- Flat-sided mounting rail under the rear crossbar of a drone's landing gear, one on each side of the hose manifold.
- Datum: middle of the crossbar, which is a tube of 25.4 mm outside diameter with a 3.2 mm wall.
- An M3 thread in the bar's underside, 140 mm from the middle, holds the rail. The screw is 6 mm long with a 5.5 mm head.
- A hanging clip, 13 mm wide, goes round bar and rail at 105 mm. Its inside is 25.6 mm wide, and its floor lies 31.75 mm below the bar's axis.
- Free length along the bar: 58 mm (manifold) to 270 mm (leg clamp).
- Light loads by hand; spray and mud.
- Yearly need: 100.

Between the bar's underside and the clip's floor there are 31.75 − 12.7 = 19.05 mm. That is a stock size of square tube, so the rail is 6061 tube of 19.05 mm with a 1.6 mm wall, sawn to 111 mm and drilled. It fills the clip's height without machining.

It runs from 64 to 175 mm along the bar. That clears the manifold by 6 mm and takes in both the clip and the screw.

The screw sits inside the rail. Its head bears on the upper wall through a 3.4 mm hole, and 4.4 mm of thread is left for the bar's 3.2 mm wall. An 8 mm hole in the lower wall lets head and key pass. The rail's underside stays flat, and the screw keeps the rail from sliding along the bar.

The part in OpenSCAD (millimetres):

```openscad
// Rear rail. X runs outward along the crossbar, Z up. The origin is the rail's own middle: 119.5 out from the crossbar's middle and 22.225 below its axis.

$fn = 96;

CLEAR_3 = 3.4;  // ISO 273 clearance hole
RAIL_W = 19.05;
RAIL_WALL = 1.6;
REAR_RAIL = [64, 175];
RAIL_BOLT = 140;
eps = 0.01;

span = REAR_RAIL;
length = span[1] - span[0];
bolt_x = RAIL_BOLT - (span[0] + span[1]) / 2;

// A hole through a wall whose underside is at z
module hole(d, x, z) {
    translate([x, 0, z - eps])
        cylinder(d = d, h = RAIL_WALL + 2 * eps);
}

difference() {
    cube([length, RAIL_W, RAIL_W], center = true);
    cube([length + 2 * eps, RAIL_W - 2 * RAIL_WALL, RAIL_W - 2 * RAIL_WALL], center = true);
    hole(CLEAR_3, bolt_x, RAIL_W / 2 - RAIL_WALL);
    hole(8, bolt_x, -RAIL_W / 2);  // the screw's head passes here
}
```
